Carry one side of a plate tray that rolls out of a vacuum airlock.

- Datum: the airlock's floor, a flat stainless plate, and the tray's centreline.
- Two ball bearings, 5 x 16 x 5 mm, run with their axes 15 mm above the floor and 156 mm apart. Their mid-planes lie 122.5 mm from the centreline.
- The tray's underside rolls on them at 23 mm above the floor and overhangs them on both sides.
- Moving guide pins reach out to 95 mm from the centreline; the vessel wall stands at 140 mm.
- Worst load is 60 N down on one bearing, when the full tray is drawn right out.
- The mounting stays in the vessel for life and is wiped with disinfectant.
- Two per chamber, 200 a year.

Both bearings hang on one upright, so their spacing comes from the laser and not from the welder. The piece is a 172 mm angle in 1.9 mm stainless 304, which welds to the floor and needs no paint.

The upright is 22 mm high and so clears the tray by 1 mm. Two 5 mm holes, 15 mm up, take pressed-in M5 studs as axles; a 1 mm shim keeps each bearing off the sheet. The foot turns inward under the bearings, 20 mm wide in all. It ends 108 mm from the centreline, 13 mm clear of the guide pins, and lies 5 mm below the bearings.

The load stands 3.5 mm off the sheet, which is 4.45 mm from the middle of its thickness: 60 x 4.45 = 267 N mm. If only 20 mm of the upright's length shared it, the bending stress would be 22 MPa. One fold at one thickness of inside radius finishes the shape.

The model, in FreeCAD:

```python
"""Wheel rail.

z = 0 is the airlock's floor. y = 0 is the upright's face on the bearings' side,
126 mm from the tray's centreline, and y points away from that line.
LOCK_FLOOR and TRAY_Z are heights above the bench.
"""

import math

import FreeCAD as App
import Part
from FreeCAD import Vector

SHELL_T = 1.9
STUD_HOLE = 5
LOCK_FLOOR = 93
TRAY_Z = 116
WHEEL_D = 16
WHEEL_PITCH = 156

AXLES = [Vector(x, 0, TRAY_Z - LOCK_FLOOR - WHEEL_D / 2) for x in (-WHEEL_PITCH / 2, WHEEL_PITCH / 2)]

length = WHEEL_PITCH + WHEEL_D
height = TRAY_Z - LOCK_FLOOR - 1


def at(y, z):
    """A point of the section, on the rail's low x end."""
    return Vector(-length / 2, y, z)


def bend(radius):
    """A quarter turn from the foot up into the upright."""
    y, z = -SHELL_T, 2 * SHELL_T
    d = radius * math.sqrt(0.5)
    return Part.Arc(at(y, z - radius), at(y + d, z - d), at(y + radius, z)).toShape()


# inside radius is one thickness
section = Part.Wire([
    Part.makeLine(at(-18, 0), at(-SHELL_T, 0)),
    bend(2 * SHELL_T),
    Part.makeLine(at(SHELL_T, 2 * SHELL_T), at(SHELL_T, height)),
    Part.makeLine(at(SHELL_T, height), at(0, height)),
    Part.makeLine(at(0, height), at(0, 2 * SHELL_T)),
    bend(SHELL_T).reversed(),
    Part.makeLine(at(-SHELL_T, SHELL_T), at(-18, SHELL_T)),
    Part.makeLine(at(-18, SHELL_T), at(-18, 0)),
])
rail = Part.Face(section).extrude(Vector(length, 0, 0))


def pierce(part, where, d, reach=7):
    for p in where:
        part = part.cut(Part.makeCylinder(d / 2, 2 * reach, p - Vector(0, reach, 0), Vector(0, 1, 0)))
    return part


rail = pierce(rail, AXLES, STUD_HOLE)

result = rail
Part.show(result)
```
